- Fixed axle on which a small camera pans without end; the pan motor rides on the camera and drives against it.
- Datum: the housing's ceiling, z = 0, with the spindle hanging below.
- Ceiling: 3 mm thick, 12.3 mm hole, three M2.5 screws at radius 9.8, with nylon sealing washers under their heads and threadlocker in their threads. A 24 x 1.5 O-ring seals against it.
- Bearings: two, 15 x 24 x 5 mm, at z = -5.5 to -10.5 and -11.5 to -16.5, kept on by a 15 x 1 circlip.
- Pinion: 14 teeth, module 0.5, shifted +0.3, 18 mm from the axis, at z = -1.5 to -5.5.
- Slip ring: 12.4 mm across, bonded inside with its top at z = -3. Its leads leave upward through a 10 mm rubber bung.
- Loads: 0.05 N m pan torque; 0.2 kg hung, at up to 3 g.
- Dry inside; 100 a year.

Gear and bearings must share an axis, or the backlash changes as the camera turns. So the gear is part of the spindle: bearing seat, groove, gear blank and slip-ring seat are turned in one chucking, and the teeth are hobbed with the part held on the bearing seat.

The gear has 58 teeth, a 4.14 to 1 ratio, and is 3.5 mm wide. At 14.5 mm radius the torque puts only 0.05 / 0.0145 = 3.4 N on a tooth, so 6061 is enough. A -0.3 shift matches the pinion's and keeps the 18 mm centres.

A 24 mm step, 1.2 mm high, squeezes the 1.5 mm O-ring. The tapped holes lie inside that ring and run right through the flange, so water that creeps down round the pilot could get in along their threads: the threadlocker must fill these all round. The 12.5 mm bore stops the slip ring on a shoulder. Under the circlip groove the wall is 0.9 mm, the thinnest place, and it sees about 6 N.

The model, in build123d:

```python
"""Pan spindle. The fixed gear is cut on its flange, so that it runs true to the pan bearings.
The origin lies 17 above the housing's ceiling: the brief's z = 0 is z = -17 here."""

import math
from build123d import *

COLLAR_Z = (-14, -41)
CEILING = -17
THIRDS = (90, 210, 330)
SPINDLE_PILOT = 12
SPINDLE_SCREW = 9.8
SPINDLE_END = -36.2
SPINDLE_GROOVE = (14.3, 1.1)
SPINDLE_SEAL, SPINDLE_STEP, BUNG = (24, 1.5), 1.2, (10, 3)
SLIP_RING = (12.4, 19.5)
SLIP_RING_TOP = -20
PAN_BEARING = (15, 24, 5)
PAN_BEARING_ZS = (-27.5, -33.5)
MODULE, PAN_TEETH, GEAR_SHIFT, BACKLASH, GEAR_W = 0.5, (58, 14), 0.3, 0.05, 3.5  # the spindle's gear and the pan wheel
GLUE = 0.05


def polar(radius, angle, aside=0):
    c, s = math.cos(math.radians(angle)), math.sin(math.radians(angle))
    return radius * c - aside * s, radius * s + aside * c


def half_section(*points):
    """The closed (radius, z) outline of a round piece."""
    with BuildSketch(Plane.XZ) as section:
        Polygon(*points, align=None)
    return section.sketch


SPINDLE_SCREWS = [polar(SPINDLE_SCREW, a) for a in THIRDS]
GEAR_TOP = CEILING - SPINDLE_STEP


def tip_radius(teeth, shift):
    return MODULE * (teeth / 2 + 1 + shift)


def gear_outline(teeth, shift):
    """Involute teeth of 20 degrees, one of them on +x."""
    pressure, pitch, tip = math.radians(20), MODULE * teeth / 2, tip_radius(teeth, shift)
    base, root, involute = pitch * math.cos(pressure), tip - 2.25 * MODULE, lambda angle: math.tan(angle) - angle
    thick = MODULE * (math.pi / 2 + 2 * shift * math.tan(pressure)) - BACKLASH
    half = lambda r: math.degrees(thick / 2 / pitch + involute(pressure) - involute(math.acos(min(1, base / r))))
    low = max(base, root)
    with BuildSketch() as tooth:
        with BuildLine():
            for side in (-1, 1):
                ThreePointArc(*[polar(r, side * half(r)) for r in (low, (low + tip) / 2, tip)])
            Polyline(polar(low, -half(low)), polar(root - 0.2, -half(low)), polar(root - 0.2, half(low)), polar(low, half(low)))
            ThreePointArc(polar(tip, -half(tip)), (tip, 0), polar(tip, half(tip)))
        make_face()
    with BuildSketch() as gear:
        Circle(root)
        with PolarLocations(0, teeth):
            add(tooth.sketch)
    return gear.sketch


def spindle_blank(rim):
    """Pilot, seal step, the flange of the gear out to rim, and the bearings' seat; the slip ring stops on the shoulder in its bore."""
    (groove, wide), seat, pilot, step, top = SPINDLE_GROOVE, PAN_BEARING[0] / 2, SPINDLE_PILOT / 2, SPINDLE_SEAL[0] / 2, COLLAR_Z[0]
    shoulder, clip, bore = PAN_BEARING_ZS[0] + PAN_BEARING[2], PAN_BEARING_ZS[1], SLIP_RING[0] / 2 + GLUE
    with BuildPart() as spindle:
        revolve(half_section(
            (BUNG[0] / 2, top), (pilot - 0.3, top), (pilot, top - 0.3), (pilot, CEILING), (step, CEILING), (step, GEAR_TOP), (rim, GEAR_TOP), (rim, GEAR_TOP - GEAR_W),
            (seat + 0.8, GEAR_TOP - GEAR_W), (seat + 0.8, shoulder), (seat, shoulder), (seat, clip), (groove / 2, clip), (groove / 2, clip - wide), (seat, clip - wide),
            (seat, SPINDLE_END + 0.3), (seat - 0.3, SPINDLE_END), (bore + 0.3, SPINDLE_END), (bore, SPINDLE_END + 0.3), (bore, SLIP_RING_TOP), (BUNG[0] / 2, SLIP_RING_TOP)))
    return spindle.part


with BuildPart() as spindle:
    extrude(Plane.XY.offset(GEAR_TOP) * gear_outline(PAN_TEETH[0], -GEAR_SHIFT), -GEAR_W)
    Hole(PAN_BEARING[0] / 2)
    add(spindle_blank(SPINDLE_SEAL[0] / 2 + 1))
    with Locations(*SPINDLE_SCREWS):
        Hole(1.25)  # M2.5

result = spindle.part
```
